- A printed face for the control panel of a laboratory shaker. It covers the panel and frames the display.
- Datum: middle of the panel, x across, y up the slope.
- Flat area available: 250 mm wide, from 38 mm below to 36 mm above the datum, with lower corners rounded to about R17.
- Two round plastic necks, 18 mm in diameter at the panel, stand through it at (±84.5, −1.5). Knobs 29 mm across cover them.
- The display's lit figures lie within 112 × 22 mm, centred at (0, 4). A clear pane, 125 × 29 mm, lies behind on the same centre and is held by this piece.
- Wiped daily with 70% ethanol; no load beyond fingertips.
- 3,000 a year.

A thin flat face with a few openings suits a steel-rule die, which cuts the outline, both neck holes and the window in one stroke. I choose polycarbonate sheet 0.3 mm thick, stuck down over its whole back so that no edge lifts when it is wiped.

The outline is 243 × 66 mm, which leaves a border of flat panel all round. The lower corners are R14 to follow the panel's own rounding, and the upper ones R6.

The neck holes are 19 mm, 0.5 mm clear all round, and the knobs hide that gap. The window is 119 × 23 mm. It shows all the figures and still overlaps the pane by 3 mm on every side, which is the glue land that holds the pane.

The part in FreeCAD (millimetres):

```python
"""Overlay."""

import FreeCAD as App
import Part
from FreeCAD import Vector

OVERLAY_W, OVERLAY_H, OVERLAY_T, OVERLAY_R_TOP, OVERLAY_R_LOW = 243, 66, 0.3, 6, 14
WINDOW_W, WINDOW_H, WINDOW_Y = 119, 23, 4
KNOB_X = 84.5
KNOB_Y = -1.5
NECK_HOLE = 19
KNOBS = [(-KNOB_X, KNOB_Y), (KNOB_X, KNOB_Y)]


def upright_edges(shape):
    return [e for e in shape.Edges if abs(e.CenterOfMass.z - OVERLAY_T / 2) < 1e-4]


def overlay_outline():
    outline = Part.makeBox(OVERLAY_W, OVERLAY_H, OVERLAY_T, Vector(-OVERLAY_W / 2, -OVERLAY_H / 2, 0))
    outline = outline.makeFillet(OVERLAY_R_LOW, [e for e in upright_edges(outline) if e.CenterOfMass.y < 0])
    return outline.makeFillet(OVERLAY_R_TOP, [e for e in upright_edges(outline) if e.CenterOfMass.y > 0])


window = Part.makeBox(WINDOW_W, WINDOW_H, OVERLAY_T, Vector(-WINDOW_W / 2, WINDOW_Y - WINDOW_H / 2, 0))
window = window.makeFillet(0.5, upright_edges(window))

overlay = overlay_outline()
for x, y in KNOBS:
    overlay = overlay.cut(Part.makeCylinder(NECK_HOLE / 2, OVERLAY_T, Vector(x, y, 0)))
overlay = overlay.cut(window)

result = overlay
Part.show(result)
```
